Under the circuit board of a small quadcopter, something must set the board's height at each of its four M2 screws. Measured from the deck, a steel nut 1.6 mm high and 4 mm across flats locks the screw; above the missing part sits a silicone grommet, 5.2 mm in diameter, whose lip holds the board 1.2 mm higher. Motor leads 1.4 mm thick are soldered to the board's underside and pass right over other steel nuts that stand 1.5 mm above the deck. They must not touch, in constant vibration. With 1,000 craft a year, 4,000 are needed.

Without any spacer the board would stand 1.6 + 1.2 = 2.8 mm above the deck. The leads hang 1.4 mm below it, at 1.4 mm, and would meet nuts that are 1.5 mm high. A spacer of 1.6 mm lifts them to 3.0 mm where they are soldered, 1.5 mm above the nuts' tops.

The outside diameter is 5 mm: it covers the nut's 4.6 mm corners and backs nearly the whole grommet, so the soft lip is pressed evenly. The 2.2 mm bore slides over the M2 screw.

I turn it from 6061 bar, drill it and part it off. The blade cuts the rear 0.2 mm chamfer before it parts, so both ends come finished from one chucking. Both rims are broken so that they do not cut the silicone. Tumbling and anodising follow.

CAD program (OpenSCAD, mm):

```openscad
// Stack spacer. z = 0 is its lower end, which stands on the nut, 1.6 mm above the deck.

$fn = 96;

M2_CLEAR = 2.2;
EDGE_BREAK = 0.2;
SPACER_D = 5;
SPACER_H = 1.6;
bore = M2_CLEAR;
outside = SPACER_D;
height = SPACER_H;
edge = EDGE_BREAK;

rotate_extrude()
    polygon([
        [bore / 2, 0],
        [outside / 2 - edge, 0],
        [outside / 2, edge],
        [outside / 2, height - edge],
        [outside / 2 - edge, height],
        [bore / 2, height]
    ]);
```
